Datum: centre of the cleaner on the pool floor; nose to −y, z up; mm.
- Lower half of a pool cleaner: holds 1.5 litres of dirt, carries the running gear. 40,000 a year.
- Dome: seam at z 60, octagonal outline 292 x 320; inner face 1.55 inside it at z 61.5. Filter rests at z 62.
- Wheels 50 x 14, axles at z 25, y ±66, track 132. Carriers 12 high, bores 8.2: front at (0, −66), 12.6 wide, detents at radius 36, ±15° in five steps; rear at (36, 66), slot at (−36, 66), ±4°. The tray rides on the rear left hub, 9.4 across, at x −75 to −77.5.
- Latch forks: top z 31, screws (±18.7, ±127.5), 100 N upward.
- Latches: pins at y ±149.6, z 40.2. Each has two spring fingers that snap behind catches on the tray: barbs at x ±15.1, y ±143.6, z 56, with 0.8 of overlap.
- Steel bars 64 x 15 x 25 and brushes 92 x 9 at (0, ±31). Covers 69.6 x 20, welded on at z 41, keep the bars dry.
- Inlet flaps 100 x 21 at (±56, 0); drain screens 44 x 18 at (0, ±95), flap pegs at (±12, ±108).
- Chlorinated water, sun. It must sink without trapped air.

One moulding has to be hull, dirt bin and chassis. ASA stands the sun, and injection moulding forms every seat in one shot. The wall is 3.4 mm and the underside is 11 mm above the pool floor.

Wheel wells, axle tunnels and fork bays all open downward, so one straight pull frees them. Tapered spigots, 7.7 mm at the tip, enter the carriers' bores. Dimples in the front tunnel's roof give the five steering steps, and pegs stop it at 15 degrees.

A tongue rises to z 62 inside the dome's rim with about 0.4 mm of play and carries the filter. The inlet throats stand up to z 24, so settled sand lies below the flaps. The ballast pockets are closed toward the pool. Eleven slots, 2.2 mm wide at the top, form each drain. A 2 mm hole in the roof of each wheel well lets the air out.

CAD program (CadQuery, mm):

```python
"""Tray."""

import math
import cadquery as cq

HULL_T = 3.4
DRAFT, PIN_DRAFT = 1, 0.6
SMALL_PILOT = 2.3
SMALL_BOSS = 6.4
LARGE_PILOT = 2.8
WELD_RIDGE = 0.4  # height of the ridge that melts in an ultrasonic weld
SEAM = 60
FLOOR = 11
TRAY_TOP = SEAM - 0.2
TONGUE_TOP = 62
RIM = [(0, -160), (33, -156), (94.5, -115), (142.5, -55), (146, 0)]
TRAY_LINES = {  # by height: knee, belly, bilge, belly, edge of the floor
    50: [(0, -158.5), (33, -154.5), (94, -114.5), (141.5, -54.5), (145, 0)],
    35: [(0, -153), (33, -149), (92, -112), (137.5, -53), (140.5, 0)],
    22: [(0, -145), (33, -141), (88, -107.5), (129, -49.5), (132, 0)],
    15: [(0, -138), (32, -134), (83, -101.5), (122, -46.5), (124.5, 0)],
    FLOOR: [(0, -128), (31, -124), (76.5, -93.5), (112, -42.5), (114.5, 0)]}
NOSE_STEP = (2.5, 1.6)  # the step beside the nose panel, across and back
HULL_CORNERS = [(1.5, None), (None, 1.5), (5, 5), (5, 5), (1.5, None), (None, 1.5)]
WHEEL_D = 50
WHEELBASE = 132
STEER = 15
STEER_STEPS = 5
AXLE_Z = WHEEL_D / 2
TRAY_FLOOR = FLOOR + HULL_T
WHEEL_HUB = 9.4
BEAM_H = 12
KINGPIN = 8
DETENT_R = 36
DETENT_IN = 1
STEER_STOP, STOP_D = (38, 8.6), 4  # pegs that meet the flanks of the front carrier at full steer
SWING_X = 36
KINGPINS = [(0, -WHEELBASE / 2), (SWING_X, WHEELBASE / 2), (-SWING_X, WHEELBASE / 2)]
LEDGE_X, LEDGE_W, LEDGE_L, LEDGE_Z = -85, 20, 22, AXLE_Z + WHEEL_HUB / 2 + 0.1  # the tray rests with it on the hub of the rear left wheel
TUNNEL_TOP, WELL_TOP = AXLE_Z + BEAM_H / 2 + 0.2, WHEEL_D + 2.5
WELL = [(48, -41.5), (64, -46), (80, -21), (81.5, 0), (80, 21), (64, 46), (48, 41.5), (55.5, 14), (55.5, -14)]
WELL_VENTS, WELL_VENT_D = [(x, y) for x in (-63, 63) for y in (-92, 92)], 2
TUNNEL = [(62, -25), (62, 25), (0, 9), (-62, 25), (-62, -25), (0, -9)]
INLET_X, INLET_L, INLET_W, THROAT_TOP = 56, 94, 15, 24
FLAP_T = 1.5
FLAP_SCREWS = [(-30, 15.5), (30, 15.5)]
BALLAST, BALLAST_Y, POCKET_TOP = (64, 15, 25), 31, 41
BRUSH_SCREWS = [(-41, 0), (41, 0)]
DRAIN_Y = 95
DRAIN_SLOTS = 11
DRAIN_PITCH = 3.6
DRAIN_PEGS = [(-12, -13), (12, -13)]
SCREEN = [(22, -9), (22, 9)]
NOTCH_W, RECESS_W, RECESS_TOP = 34, 47, 49.5
CHANNEL_Y, BAY_Y, BAY_TOP = -136.5, -115, 31
LATCH_AT = (-149.6, 40.2)
FORK_SCREWS = [(-18.7, -127.5), (18.7, -127.5)]
CATCH = [(14.3, 4.4), (18, 2.3), (18, 8.7), (14.3, 5)]
FIT = 1e-4  # tolerance of the hull's curved patches
SEW_SCALE = 1000  # the patches are sewn this much smaller, so that the fixed sewing tolerance spans their joints


def ring(half):
    """Control points of a closed line, from its right half."""
    loop = half + [cq.Vector(-p.x, p.y, p.z) for p in half[-2:0:-1]]
    return [p if k % 2 else p * 2 - (loop[k - 1] + loop[(k + 1) % len(loop)]) / 2 for k, p in enumerate(loop)]


def hull_ring(quarter):
    """The same for a line of the hull, with the step beside the nose panel."""
    nose, edge, *rest = [cq.Vector(p) for p in quarter]
    step = cq.Vector(NOSE_STEP)
    front = [nose, edge, edge + step / 2, edge + step, *rest]
    return ring(front + [cq.Vector(p.x, -p.y, p.z) for p in front[-2::-1]])


def inset(line, by, z):
    """A line moved inward in plan, at the height z."""
    out = []
    for k, p in enumerate(line):
        before, after = line[k - 1], line[(k + 1) % len(line)]
        a, b = (cq.Vector(u.y - v.y, v.x - u.x, 0).normalized() for u, v in ((before, p), (p, after)))
        q = p + (a + b) * (by / (1 + a.dot(b)))
        out.append(cq.Vector(q.x, q.y, z))
    return out


def level(line, z):
    return [cq.Vector(p.x, p.y, z) for p in line]


def rim(by, z):
    """The hull's outline, so far inside the seam."""
    front = [cq.Vector(p) for p in RIM]
    line = inset(ring(front + [cq.Vector(p.x, -p.y, 0) for p in front[-2::-1]]), by, z)
    return hull_ring([p if k % 2 else (p * 2 + line[k - 1] + line[k + 1]) / 4 for k, p in enumerate(line[:5])])


def net(lines):
    """Control rows from crease lines, with the belly line (or None) between each two."""
    rows = list(lines)
    for k in range(1, len(rows), 2):
        middle = [(a + b) / 2 for a, b in zip(rows[k - 1], rows[k + 1])]
        rows[k] = [p * 2 - m for p, m in zip(rows[k], middle)] if rows[k] else middle
    return rows


def under(rows, wall):
    """The rows of the face that lies one wall behind these rows of the hull."""
    count, out = len(rows[0]), []
    for i, row in enumerate(rows):
        out.append([])
        for k, p in enumerate(row):
            normals = [((row[(k + u) % count] - p).cross(rows[i + v][k] - p) * (-u * v)).normalized() for u in (-1, 1) for v in (-1, 1) if 0 <= i + v < len(rows)]
            shift = cq.Vector()
            for _ in range(4):
                shift = shift + sum((n * (wall - n.dot(shift)) for n in normals), cq.Vector()) / len(normals)
            out[-1].append(shift)
        for k in range(2, count, 12):  # each step moves as one
            for step in (k, k + 8):
                out[-1][step - 1:step + 2] = [(out[-1][step - 1] + out[-1][step + 1]) / 2] * 3
    return [[p + shift for p, shift in zip(row, shifts)] for row, shifts in zip(rows, out)]


def toward(corner, p, reach):
    return p if reach is None else corner + (p - corner) * min(reach / (p - corner).Length, 0.8)


def bands(rows, soft):
    """The rows in threes: a band for each facet, and one for each crease that is rounded."""
    soft, out = [0, *soft, 0], []
    for k in range(1, len(rows), 2):
        start, end = ([toward(c, p, soft[(k + way) // 2]) for c, p in zip(rows[k + way], rows[k])] for way in (-1, 1))
        if soft[k // 2]:
            out.append([out[-1][-1], rows[k - 1], start])
        out.append([start, rows[k], end])
    return out


def straight(*lines):
    return [list(pair) for pair in zip(lines, lines[1:])]


def arcs(line):
    """A line of the hull in threes of control points, with its corners rounded."""
    corners, out = HULL_CORNERS + [c[::-1] for c in HULL_CORNERS[::-1]], []
    for k, (before, after) in enumerate(corners):
        middle, corner, following = line[2 * k], line[2 * k + 1], line[(2 * k + 2) % len(line)]
        if before is not None:
            out.append([toward(line[2 * k - 1], middle, corners[k - 1][1]), middle, toward(corner, middle, before)])
        out.append([toward(corner, middle, before), corner, toward(corner, following, after)])
    return out


def outline(line):
    return cq.Face.makeFromWires(cq.Wire.assembleEdges([cq.Edge.makeBezier(three) for three in arcs(line)]))


def on_curve(three, t):
    a, b, c = three
    return a * (1 - t) ** 2 + b * (2 * t * (1 - t)) + c * t ** 2


def patch(rows):
    """The face over two or three rows of three control points."""
    if len(rows) == 2:
        return cq.Face.makeRuledSurface(*(cq.Edge.makeBezier(row) for row in rows))
    steps, grid = [k / 12 for k in range(13)], []
    for u in steps:
        across = [on_curve(row, u) for row in rows]
        grid.append([on_curve(across, v) for v in steps])
    return cq.Face.makeSplineApprox(grid, tol=FIT, minDeg=3, maxDeg=6)


def skin(strips):
    """The solid through these bands of lines, closed by a flat face at each end."""
    faces = [patch(rows) for strip in strips for rows in zip(*(arcs(line) for line in strip))]
    faces += [outline(strips[0][0]), outline(strips[-1][-1])]
    shell = cq.Shell.makeShell([face.scale(1 / SEW_SCALE) for face in faces]).scale(SEW_SCALE)
    return cq.Workplane(obj=cq.Solid.makeSolid(shell).fix())


def both(places):
    """Places at the nose, and the same turned to the tail."""
    return [(side * x, side * y) for side in (1, -1) for x, y in places]


def moved(places, x, y):
    return [(x + u, y + v) for u, v in places]


def lean(length, draft=DRAFT):
    return abs(length) * math.tan(math.radians(draft))


def copies(solid, places):
    return cq.Workplane().newObject([solid.moved(cq.Location((x, y, 0))) for x, y in places])


def boss(d, tip, root, places):
    """Round bosses or cored holes along z: d across at the tip, growing toward the root."""
    radii = (d / 2, d / 2 + lean(root - tip))
    cone = cq.Solid.makeCone(*(radii if tip < root else radii[::-1]), abs(root - tip), cq.Vector(0, 0, min(tip, root)))
    return copies(cone, places)


def rod(d, start, end, places):
    return copies(cq.Solid.makeCylinder(d / 2, end - start, cq.Vector(0, 0, start)), places)


def pilot(d, mouth, floor, places):
    """Cored holes for tapping screws: d across at half their depth."""
    radii = [d / 2 + lean(mouth - floor, PIN_DRAFT) * side / 2 for side in (1, -1)]
    cone = cq.Solid.makeCone(*(radii if mouth < floor else radii[::-1]), abs(mouth - floor), cq.Vector(0, 0, min(mouth, floor)))
    return copies(cone, places)


def shape(points, z, r=0, grow=0):
    """A polygon with rounded corners at the height z, grown or shrunk all round."""
    wire = cq.Wire.makePolygon(inset([cq.Vector(p) for p in points], -grow, z), close=True)
    if not r:
        return wire
    face = cq.Face.makeFromWires(wire)
    return face.fillet2D(r, face.Vertices()).outerWire()


def rectangle(w, l):
    return [(-w / 2, -l / 2), (w / 2, -l / 2), (w / 2, l / 2), (-w / 2, l / 2)]


def drafted(w, l, tip, root, r=0):
    """A block along z, w by l at the tip with corners of r, growing toward the root."""
    sections = [shape(rectangle(w, l), z, r and r + grow, grow) for z, grow in ((tip, 0), (root, lean(root - tip)))]
    return cq.Solid.makeLoft(sections, True)


def rib(w, l, tip, root, places, r=0):
    return copies(drafted(w, l, tip, root, r), places)


def weld_ridge(w, l, foot):
    """The ridge of an ultrasonic weld, round a rectangle of w by l; it points up from the height foot."""
    outer, inner = (
        cq.Solid.makeLoft([shape(rectangle(w, l), z, grow=side * width / 2) for z, width in ((foot, 0.8), (foot + WELD_RIDGE, 0.25))], True)
        for side in (1, -1))
    return cq.Workplane(obj=outer).cut(cq.Workplane(obj=inner))


def tray_rows():
    return net([rim(0, TRAY_TOP), None, *(level(hull_ring(line), z) for z, line in TRAY_LINES.items())])


def tray_inside(wall, top):
    """Bands of the face that lies so far inside the tray, from the line top down."""
    rows = under(tray_rows(), -wall)
    return bands([*net([top, None, rows[2]]), *rows[3:-1], level(rows[-1], FLOOR + wall)], [3, 3])


def tray_recesses(grow):
    """What is open from below at both ends: wheel wells, the carrier's tunnel, the fork's bay and the latch's channel."""
    recess = cq.Workplane()
    for points, top, r, turns in ((WELL, WELL_TOP, 3, (0, 180)), (TUNNEL, TUNNEL_TOP, 0, (0,))):
        pocket = cq.Solid.makeLoft([shape(points, z, r and r + grow, grow + lean(top + grow - z)) for z in (5, top + grow)], True)
        for turn in turns:
            recess = recess.union(cq.Workplane(obj=pocket.moved(cq.Location((0, -WHEELBASE / 2, 0), (0, 0, 1), turn))))
    for width, back, top in ((RECESS_W + 0.6, BAY_Y, BAY_TOP), (RECESS_W, CHANNEL_Y - 0.3, RECESS_TOP), (NOTCH_W, CHANNEL_Y - 0.6, 70)):
        recess = recess.union(rib(width + 2 * grow, 60, top + grow, 5, [(0, back + grow - 30)], r=2 + grow))
    if not grow:  # the tray's corners beside the latch are rounded
        beside = cq.selectors.BoxSelector((-NOTCH_W / 2 - 1, -180, RECESS_TOP - 0.1), (NOTCH_W / 2 + 1, -150, RECESS_TOP + 0.1))
        recess = recess.edges(beside).fillet(1.2)
    recess = recess.union(recess.rotate((0, 0, 0), (0, 0, 1), 180))  # the tail repeats the nose's recesses
    return recess.cut(rib(LEDGE_W - 2 * grow, LEDGE_L - 2 * grow, LEDGE_Z + grow, SEAM, [(LEDGE_X, WHEELBASE / 2)]))


def tray_places():
    """Inlets, ballast pockets, kingpins, flap screws and brush screws."""
    return both([(INLET_X, 0)]), both([(0, BALLAST_Y)]), KINGPINS, both(moved(FLAP_SCREWS, INLET_X, 0)), both(moved(BRUSH_SCREWS, 0, BALLAST_Y))


def latch_catch():
    sections = [shape(CATCH, z, grow=grow) for z, grow in ((TRAY_TOP - 7, -0.06), (TRAY_TOP - 0.5, 0.06))]
    return cq.Workplane(obj=cq.Solid.makeLoft(sections, True))


inside = FLOOR + 1
inlets, pockets, kingpins, flap_screws, brush_screws = tray_places()
standing = (
    cq.Workplane()
    .union(rib(INLET_L + 5, INLET_W + 5, THROAT_TOP, inside, inlets, r=5.5))
    .union(rib(BALLAST[0] + 5.6, BALLAST[1] + 5, POCKET_TOP, inside, pockets, r=2.5))
    .cut(rib(BALLAST[0] + 1, BALLAST[1] + 0.6, TRAY_FLOOR, POCKET_TOP, pockets))
    .union(boss(7.4, THROAT_TOP, inside, flap_screws))
    .union(boss(5.4, THROAT_TOP + FLAP_T - 0.2, THROAT_TOP, flap_screws))
    .union(boss(SMALL_BOSS, FLOOR + 12.5, inside, brush_screws))
    .union(boss(SMALL_BOSS, BAY_TOP + 12.5, BAY_TOP + 1, both(FORK_SCREWS)))
    .union(rib(2, 26, TONGUE_TOP, WELL_TOP + 1, both([(-66, -66), (66, -66)])))  # rests for the filter
    .union(rib(40, 1.6, 40, FLOOR, both([(127, -22), (127, 22)])))
    .union(tray_recesses(HULL_T))
)
for side in (-1, 1):
    standing = standing.union(weld_ridge(2 * SCREEN[1][0] - 3, 2 * SCREEN[1][1] - 2, TRAY_FLOOR).translate((0, side * DRAIN_Y, 0)))

steer = math.radians(STEER)
stop_x = STEER_STOP[0] * math.cos(steer) - STEER_STOP[1] * math.sin(steer)
stop_y = STEER_STOP[0] * math.sin(steer) + STEER_STOP[1] * math.cos(steer)
detents = [math.radians(side - STEER + k * 2 * STEER / (STEER_STEPS - 1)) for side in (0, 180) for k in range(STEER_STEPS)]
dimple = cq.Solid.makeCone(1.7, 0.4, DETENT_IN + 0.3, cq.Vector(0, 0, TUNNEL_TOP - 0.1))
openings = (
    tray_recesses(0)
    .cut(boss(KINGPIN - 0.3, AXLE_Z - BEAM_H / 2 - 0.2, TUNNEL_TOP, kingpins))
    .union(pilot(LARGE_PILOT, AXLE_Z - BEAM_H / 2 - 1, TUNNEL_TOP + 0.6, kingpins))
    .cut(boss(STOP_D, FLOOR + 5, TUNNEL_TOP, moved(both([(stop_x, stop_y), (stop_x, -stop_y)]), *kingpins[0])))
    # dimples for the front carrier's detents
    .union(copies(dimple, moved([(DETENT_R * math.cos(a), DETENT_R * math.sin(a)) for a in detents], *kingpins[0])))
    .union(rod(WELL_VENT_D, WELL_TOP, WELL_TOP + HULL_T, WELL_VENTS))  # open holes, high above the dirt, let the air out of the wheel wells even when wet
    .union(rib(INLET_L, INLET_W, THROAT_TOP, FLOOR, inlets, r=3))
    .union(pilot(SMALL_PILOT, THROAT_TOP + FLAP_T, THROAT_TOP - 9.5, flap_screws))
    .union(pilot(SMALL_PILOT, FLOOR, FLOOR + 10.8, brush_screws))
    .union(pilot(SMALL_PILOT, BAY_TOP, BAY_TOP + 10.8, both(FORK_SCREWS)))
    .union(rod(3, FLOOR, TRAY_FLOOR, both(moved(DRAIN_PEGS, 0, -DRAIN_Y))))
    .union(rib(2.2, 14, TRAY_FLOOR, FLOOR, both([((k - DRAIN_SLOTS // 2) * DRAIN_PITCH, DRAIN_Y) for k in range(DRAIN_SLOTS)])))  # drain grilles
)

tray = (
    skin(straight(rim(2, TONGUE_TOP), rim(1.9, TRAY_TOP), rim(0, TRAY_TOP)) + bands(tray_rows(), [3, 3]))
    .cut(skin(tray_inside(HULL_T, rim(HULL_T, TONGUE_TOP + 1))).cut(standing))
    .cut(openings)
)
for catch in (latch_catch(), latch_catch().mirror("YZ")):
    catch = catch.translate((0, LATCH_AT[0], 0))
    tray = tray.union(catch).union(catch.rotate((0, 0, 0), (0, 0, 1), 180))

result = tray
```
